When a 16 mm punch withdraws, it lifts the plastic box it has just pierced. This part holds the box down and keeps fingers off the punch. Datum: the centre of the die's top face; y runs toward the operator.

- The box wall, 2 mm thick, slides in from the front over the die.
- The resting punch tip is at z 6; it moves 10 mm down.
- Above it, a 32 mm ram has its lower edge at z 45, and at z 35 when down. Nothing fixed may lie within 25 mm below that edge.
- Mounting face: vertical, at y −26, 46 mm wide, clear from z 0 to 72, with M4 threads at x ±15, z 21.
- The operator must see a mark on the box, on the centreline.
- Lifting force up to 250 N. 20 a year.

A fixed plate needs no motion of its own and can do three jobs: strip, guard and guide. It is 3 mm S355, laser-cut and folded twice.

The flat lies 4 mm above the die, enough for the wall but not for a finger. Its 17 mm hole leaves 0.5 mm round the punch, whose tip rests within the plate. A 16 mm lip, bent up by 30°, leads the box in. A 4 mm slot on the centreline shows the mark and stops 3 mm short of the hole.

The rear flange rises to z 70, past the ram's lower edge and 7 mm beside it, so there is no ledge to trap a finger. The lowered ram stays 28 mm above the flat. The screws are countersunk for the same reason.

At the screw line, 250 N × 24.5 mm on a section of about 42 mm³ gives 146 MPa, well below yield.

The part in CadQuery (millimetres):

```python
"""Stripper 16 mm. The centre of the die's top face is at (0, -40, 230) here, and y runs away from the operator."""

from math import cos, radians, sin, tan
import cadquery as cq

CLEAR = {3: 3.4, 4: 4.5, 5: 5.5, 6: 6.6, 8: 9, 12: 13.5}  # ISO 273 medium
SUNK = {4: (8.96, 2.5), 6: (13.44, 4)}  # ISO 10642: head, key

PUNCH_SIZES = (16, 20, 25)  # conduit sizes
TOE_Y = -100
RAM_Y = -40
BLOCK_X = 23
THROAT_Y = -14
STRIPPER_Z, STRIPPER_T, STRIPPER_ROOM, STRIPPER_SCREWS = 234, 3, 1, [(-15, 251), (15, 251)]
STRIPPER_Y, STRIPPER_LIP, LIP_ANGLE = -66, 16, 30
STRIPPER_TOP, SIGHT_W, SIGHT_WEB = 300, 4, 3


def folded_sheet():
    """The folded sheet, with an inside bend radius equal to its thickness."""
    t, a = STRIPPER_T, radians(LIP_ANGLE)
    lip = (STRIPPER_Y - STRIPPER_LIP * cos(a), STRIPPER_Z + STRIPPER_LIP * sin(a))
    outer = [(STRIPPER_Y, STRIPPER_Z), (THROAT_Y, STRIPPER_Z)]
    inner = [(STRIPPER_Y + t * tan(a / 2), STRIPPER_Z + t), (THROAT_Y - t, STRIPPER_Z + t)]
    sheet = (
        cq.Workplane("YZ")
        .polyline([
            lip, *outer, (THROAT_Y, STRIPPER_TOP),
            (THROAT_Y - t, STRIPPER_TOP), *inner[::-1], (lip[0] + t * sin(a), lip[1] + t * cos(a)),
        ])
        .close()
        .extrude(BLOCK_X, both=True)
    )
    for corners, r in ((outer, 2 * t), (inner, t)):
        for y, z in corners:
            sheet = sheet.edges(cq.selectors.NearestToPointSelector((0, y, z))).fillet(r)
    return sheet


def stripper_blank(d):
    """Its lip leads the box in, and its hole closes round the punch. The label's mark is sighted through the slot, and the box's rim
    stops at the mounting face. The flange rises past the ram's lower edge, so that no ledge lies within 25 of it (ISO 13854)."""
    hole = d + STRIPPER_ROOM
    punch_hole = cq.Workplane("XY", origin=(0, RAM_Y, STRIPPER_Z)).circle(hole / 2).extrude(STRIPPER_T)
    sight_end = RAM_Y - hole / 2 - SIGHT_WEB
    sight = (
        cq.Workplane("XY", origin=(0, (TOE_Y + sight_end) / 2, STRIPPER_Z))
        .rect(SIGHT_W, sight_end - TOE_Y)
        .extrude(STRIPPER_TOP - STRIPPER_Z)
        .edges("|Z")
        .fillet(1)
    )
    return folded_sheet().cut(punch_hole).cut(sight)


d = PUNCH_SIZES[0]

result = (
    stripper_blank(d)
    .copyWorkplane(cq.Workplane("XZ", origin=(0, THROAT_Y - STRIPPER_T, 0)))
    .pushPoints(STRIPPER_SCREWS)
    .cskHole(CLEAR[4], SUNK[4][0], 90)
)
```
